- One of three contacts on a small motor's commutator; it links two coil ends to the brushes.
- Seat: a plastic barrel of 3.6 mm diameter above a flange of 5.8 mm. The flange's face is the datum; the barrel ends 4.2 mm above it.
- Ribs 0.3 mm wide, 120° apart, stand between the segments.
- A plastic ring of 4.12 mm bore presses the segments down on the barrel, up to 1.6 mm above the datum. It has 1.5 mm notches at its foot.
- Brushes: leaf springs, 1.5 mm wide, touching from 2.1 to 3.6 mm at 2.1 mm radius.
- Two wires are wrapped and soldered between 3.0 and 4.4 mm radius; a ring varistor, 6.2 to 8.6 mm in diameter, is soldered 0.3 mm above the datum.
- 0.6 A rated, 6 A at stall. 900,000 a year.

Brush track, wire post and varistor pad can all be one piece of strip. I use 0.3 mm copper for current and soldering, with a silver face where the brushes rub.

The strip is curved to 1.8 mm inside radius, which puts the track at the required 2.1 mm. It spans 108°. The remaining 12° is a gap of 0.38 mm at the barrel, enough for the 0.3 mm rib.

At the foot a tab, 1.2 mm wide, turns outward to 4.4 mm radius. It passes the ring's notch with 0.15 mm on each side, takes the wires and carries the varistor on its upper face. The bend has 0.3 mm inside radius. The wide part starts only above it, at 0.6 mm, so the strip bends in two directions only across the tab, where the barrel's curve is just 0.1 mm deep.

That leaves 1 mm of full-width copper under the ring. The piece is blanked flat, then curved and turned up in one press stroke.

CAD program (CadQuery, mm):

```python
"""Segment."""

from math import sqrt
import cadquery as cq

CORE_Z = 5.4
LAMINATION_T = 0.5
LAMINATIONS = 34
CORE_L = LAMINATIONS * LAMINATION_T
INSULATOR_T = 0.8
HUB_Z = CORE_Z + CORE_L + INSULATOR_T
HUB_D = 3.6
HUB_L = 7.1
HUB_FLANGE_Z = 2.1
HUB_FLANGE_T = 0.8
SEGMENT_T, SEGMENT_ARC, RISER_W, RISER_R, RISER_BEND = 0.3, 108, 1.2, 4.4, 0.3
RISER_Z = HUB_Z + HUB_FLANGE_Z + HUB_FLANGE_T
SEGMENT_L = HUB_Z + HUB_L - RISER_Z


def segment_form():
    """The flanged sheet between a segment's inner and outer faces, a third of the commutator centred on +x."""
    r, reach = HUB_D / 2, 2 * RISER_R
    outer_bend = RISER_BEND + SEGMENT_T
    x, z = r + outer_bend, outer_bend  # centre of both bend radii
    return (
        cq.Workplane("XZ")
        .moveTo(reach, 0)
        .lineTo(x, 0)
        .threePointArc((x - outer_bend / sqrt(2), z - outer_bend / sqrt(2)), (r, z))
        .lineTo(r, SEGMENT_L)
        .lineTo(r + SEGMENT_T, SEGMENT_L)
        .lineTo(r + SEGMENT_T, z)
        .threePointArc((x - RISER_BEND / sqrt(2), z - RISER_BEND / sqrt(2)), (x, SEGMENT_T))
        .lineTo(reach, SEGMENT_T)
        .close()
        .revolve(SEGMENT_ARC, (0, 0), (0, 1))
        .rotate((0, 0, 0), (0, 0, 1), -SEGMENT_ARC / 2)
    )


def segment_limits():
    """Trims the flanged sheet to the full arc above the bend and one riser, on +x."""
    riser = cq.Workplane("XY").box(RISER_R, RISER_W, 2 * SEGMENT_L, centered=(False, True, True))
    return (
        cq.Workplane("XY", origin=(0, 0, SEGMENT_T + RISER_BEND))
        .box(RISER_R, 2 * HUB_D, SEGMENT_L, centered=(False, True, False))
        .union(riser)
    )


segment = segment_form().intersect(segment_limits())

result = segment
```
